In a small wind-up dancing figure, each forearm bends because a groove in it runs along a fixed pin behind the arm. This part carries both pins. Positions are across and up from the middle of the line between the shoulders.

- Pins at (±26.7, 3.4), pointing forward. The forearm grooves are 2.32 mm wide and 2.15 mm deep, and start 0.15 mm in front of this part.
- It sits on two tapered pegs, at most 1.7 mm across, at (±10.8, 0), clamped between shell faces 3.0 mm apart.
- A motor block 12 mm wide rises to 1.2 mm below the shoulder line, in the middle.
- The neck's hub, 3.9 mm in radius, turns at (0, 5.0) and partly shares this layer.
- Each elbow has a 5 mm screw head, whose axis comes within 5.0 mm of the pin's.
- A forced hand puts 10 N across the part at a pin, and up to 20 N along it.
- 300,000 a year.

One bar across the back carries both pins, so the two shoulder pegs share any twist. It is moulded in ABS, flat and 3.0 mm thick to fill the clamp, and all of it but a rib behind its middle lies in one half of the mould.

The pins are 2.2 mm across, for 0.12 mm of play in the groove, and 2.15 mm long, which leaves 0.15 mm to the groove's floor. The bar ends in a 2 mm radius round each pin, so the elbow's screw head passes with 0.5 mm to spare.

The outer arms are about 4.15 mm high at the bend in their upper edge, 4.2 mm outside each peg and 12 mm from the pin: 10 × 12.1 / (3 × 4.15² / 6) = 14 MPa. The force along the bar acts about 2.7 mm in front of its middle plane and adds some 10 MPa. It also acts 3.0 mm above the arm's middle there, which adds 20 × 3.0 / (3 × 4.15² / 6) = 7 MPa. Together that is about 31 MPa. With that bend 0.5 mm lower, it would be about 40 MPa, where ABS yields.

A notch below, 12.4 mm wide, straddles the top of the motor with 0.15 mm above it. A dip in the upper edge clears the neck's hub by 0.2 mm. The peg holes are 1.77 mm, with a small lead-in at the front face.

Between notch and dip the bar is only 1.95 mm high, and 3 mm thick this bridge would be too weak. Against the twist of a forced hand the far peg pushes with 10 × 15.9 / 21.6 = 7.36 N, and 12.5 mm from that peg the bridge would see 7.36 × 12.5 / (3 × 1.95² / 6) = 48 MPa. The force along the bar acts 3.4 mm above the pegs and would add some 21 MPa. ABS yields at about 40 MPa, so the bar would hold only by leaning on the motor or the neck's hub. A rib therefore runs behind its middle 16 mm at the bridge's height, and reaches 4 mm to the rear, where the torso is empty above the motor: 7 mm thick, less the rib's draft, the bridge sees about 31 MPa. The rib lies in the other half of the mould, and has 0.6 degrees of draft to leave it.

CAD program (FreeCAD, mm):

```python
"""Yoke. The bar behind both upper arms. Its pins hold the forearms' tails, and its notch takes the top of the motor.

X runs across, Y up and Z to the front. The origin lies 28 mm below the middle of the line between the shoulders."""

import math
import FreeCAD as App
import Part
from FreeCAD import Vector

DRAFT = 0.6  # degrees; the pins and holes of this part have none
PLAY = 0.12  # across the pivots and forks of the limbs
LEAD = 0.3  # lead-in of pegs and holes
GAP = 0.15  # between pieces that pass each other
SLIP = 0.15  # across pegs, sockets and seats that only locate
SHOULDER = (10.8, 28)
YOKE_PIN = (26.7, 31.4)
YOKE_BACK, YOKE_FRONT = -1.6, 1.4
FOREARM_BACK = YOKE_FRONT + GAP
SHOULDER_PEG = 1.6
TAIL_GROOVE = 2.15
YOKE_PIN_D = 2.2
YOKE_TIP_R = 2
YOKE_EDGE = [(0, 28.9), (1.7, 28.9), (3.4, 30.3), (10.8, 30.3), (15, 30.5), (26.1, 33.2), (27.2, 29.5), (16, 26.5), (10.8, 25.7), (6.2, 25.7)]
MOTOR_AT = (0, 19.3, -3.4)
CASE_TOP = 7.5
RIB_LENGTH, RIB_DEPTH = 16, 4  # behind the bridge between the motor's notch and the neck's dip


def both_sides(point):
    return [point, (-point[0], point[1])]


def peg(d, root, tip, at, lead=LEAD):
    """A post towards the front, with a lead-in at its tip."""
    post = Part.makeCylinder(d / 2, tip - lead - root, Vector(*at, root))
    return post.fuse(Part.makeCone(d / 2, d / 2 - lead, lead, Vector(*at, tip - lead)))


def bore(d, mouth, end, at, lead=LEAD):
    """The steel for a hole with a lead-in at its mouth, which faces the front."""
    post = Part.makeCylinder(d / 2, mouth - lead - end, Vector(*at, end))
    return post.fuse(Part.makeCone(d / 2, d / 2 + lead, lead, Vector(*at, mouth - lead)))


def rib_outline(low, high, z, inset=0):
    x = RIB_LENGTH / 2 - inset
    low, high = low + inset, high - inset
    return Part.makePolygon([Vector(-x, low, z), Vector(x, low, z), Vector(x, high, z), Vector(-x, high, z), Vector(-x, low, z)])


bridge_low = MOTOR_AT[1] + CASE_TOP + SLIP
thickness = YOKE_FRONT - YOKE_BACK

# The bar, with its round tips
right = [*YOKE_EDGE[1:], (YOKE_EDGE[-1][0], bridge_low)]
left = [(-x, y) for x, y in reversed(right)]
outline = Part.makePolygon([Vector(x, y, YOKE_BACK) for x, y in [*right, *left, right[0]]])
bar = Part.Face(outline).extrude(Vector(0, 0, thickness))
tip = Part.makeCylinder(YOKE_TIP_R, thickness, Vector(-YOKE_PIN[0], YOKE_PIN[1], YOKE_BACK))
yoke = bar.multiFuse([tip, tip.mirror(Vector(0, 0, 0), Vector(1, 0, 0))]).removeSplitter()

# The rib behind the bridge
rib = Part.makeLoft([
    rib_outline(bridge_low, YOKE_EDGE[0][1], YOKE_BACK),
    rib_outline(bridge_low, YOKE_EDGE[0][1], YOKE_BACK - RIB_DEPTH, RIB_DEPTH * math.tan(math.radians(DRAFT))),
], True, True)
yoke = yoke.fuse(rib).removeSplitter()

# The shoulders' holes and the pins for the forearms
for at in both_sides(SHOULDER):
    yoke = yoke.cut(bore(SHOULDER_PEG + 0.05 + PLAY, YOKE_FRONT, YOKE_BACK, at, lead=0.15))
pins = [peg(YOKE_PIN_D, YOKE_FRONT, FOREARM_BACK + TAIL_GROOVE - GAP, at) for at in both_sides(YOKE_PIN)]

result = yoke.multiFuse(pins).removeSplitter()
Part.show(result)
```
